Close the open side of a sliding guide on a leg brace. The guide is a block with a channel for a flat band, and the cuff's thin shell lies against this part from the leg's side. Datum: where the band crosses the brace's upright; x forward along the band, y across it.
- The block reaches from x = -15 to 50 mm and is 44 mm wide.
- It has M3 threads at (±12.1, ±18.6) and (44, ±18.6) mm.
- The band is 30 mm wide, centred on y = 0, and slides on this part. Its edge at y = -15 has a notch for a stop screw, 3.5 mm deep and 24 mm long, from x = 26 to 50 mm; it moves back with the band by up to 20 mm.
- The shell shares the four screws nearest the upright. The cuff presses with up to 256 N, spread over two such guides.
- Every gram counts, as the wearer swings it.
- Sweat and disinfectant; 720 a year.

With 720 a year, all alike and flat, this is a laser-cut plate: 2 mm aluminium 6061, anodised so that the band slides on a hard skin.

It covers the block and stands 1 mm past its rear end, at 66 x 44 mm with 3 mm corners. Six 3.4 mm holes match the threads. Screwed down on both sides of the channel, the plate ties the block's two walls together. Eight screws share the cuff's 256 N, 32 N each.

Most of the middle does nothing, so a window of 52 x 25 mm takes it out. The window is narrower than the band, which keeps 2.5 mm of support along each edge, except at the notch. That is 1 mm deeper, so up to 24 mm of it have no support, but behind it more than 20 mm of the same edge always rest on the plate. The rails that remain are 9.5 mm wide and leave more than 4 mm between each screw hole and the window.

CAD program (CadQuery, mm):

```python
"""Block plate."""

import cadquery as cq

LATCH_LEN = 26
BLOCK_LEN = 30
BLOCK_W = 44
BLOCK_R = 3
BLOCK_LATCH = 37
BLOCK_END = BLOCK_LATCH + LATCH_LEN / 2
PLATE_T, PLATE_PAST, PLATE_WINDOW = 2, 1, (52, 25)
PLATE_SCREWS = (-12.1, 12.1, 44)
PLATE_SCREW_Y = 18.6
PLATE_HOLES = [(x, y) for x in PLATE_SCREWS for y in (-PLATE_SCREW_Y, PLATE_SCREW_Y)]
CLEAR = {3: 3.4, 4: 4.2, 5: 5.2}

window = (
    cq.Workplane("XY", origin=((BLOCK_END - BLOCK_LEN / 2) / 2, 0, -PLATE_T))
    .box(*PLATE_WINDOW, PLATE_T, centered=(True, True, False))
    .edges("|Z")
    .fillet(2 * BLOCK_R)
)

plate = (
    cq.Workplane("XY", origin=(-PLATE_PAST - BLOCK_LEN / 2, 0, -PLATE_T))
    .box(PLATE_PAST + BLOCK_LEN / 2 + BLOCK_END, BLOCK_W, PLATE_T, centered=(False, True, False))
    .edges("|Z")
    .fillet(BLOCK_R)
    .faces(">Z")
    .workplane(origin=(0, 0, 0))
    .pushPoints(PLATE_HOLES)
    .hole(CLEAR[3])
    .cut(window)
)

result = plate
```
